A steel tube, 31.75 mm across with a 2 mm wall, keeps the two side beams of a raised roller conveyor apart, and this part joins one end of it to a beam. The beam's inner face is flat, with a T-slot for M8 slot nuts; the tube's centre is 30 mm above the slot's, and the beam's top edge 55 mm above it. The gap left for the part between tube end and beam is 6.35 mm. A 100 kg board set down while still moving may push with about 250 N. Both tube ends are otherwise closed, and the whole is painted; 160 a year.

The tube needs a flat foot that screws to the slot below it. The gap sets 6.35 mm, so the tab is S235 plate of that thickness, laser-cut and welded to the tube's end.

Two 9 mm holes on the slot's line, 70 mm apart, take M8 screws. They leave about 24 mm between screw head and tube, enough for a key and for the weld. With two screws the tab can't turn in the slot.

The plate is 100 x 70 mm and goes from 16 below the slot's line to 54 above. That leaves 8 mm above the tube for its weld, and stays 1 mm under the beam's top. The 12 mm corners leave nothing sharp beside the rollers.

A third 9 mm hole lies behind the tube, since air sealed in would blow through the closing weld.

The part in OpenSCAD (millimetres):

```openscad
// Rod tab. Its screws lie on y = 0; the hole behind the rod vents it.

$fn = 96;

T6 = 6.35;
CLEAR_8 = 9;
CROSS_ROD_RISE = 30;
ROD_TAB_L = 100;
ROD_TAB_H = 70;
ROD_TAB_R = 12;
ROD_TAB_SCREW_XS = [-35, 35];

eps = 0.01;

module rounded_rectangle(l, h, r) {
    offset(r = r)
        square([l - 2 * r, h - 2 * r], center = true);
}

// Round holes through the plate.
module holes(diameter, points) {
    for (p = points)
        translate([p[0], p[1], -eps])
            cylinder(d = diameter, h = T6 + 2 * eps);
}

module tab() {
    difference() {
        translate([0, CROSS_ROD_RISE / 2 + 4, 0])
            linear_extrude(height = T6)
                rounded_rectangle(ROD_TAB_L, ROD_TAB_H, ROD_TAB_R);
        holes(CLEAR_8, concat([for (x = ROD_TAB_SCREW_XS) [x, 0]], [[0, CROSS_ROD_RISE]]));
    }
}

tab();
```
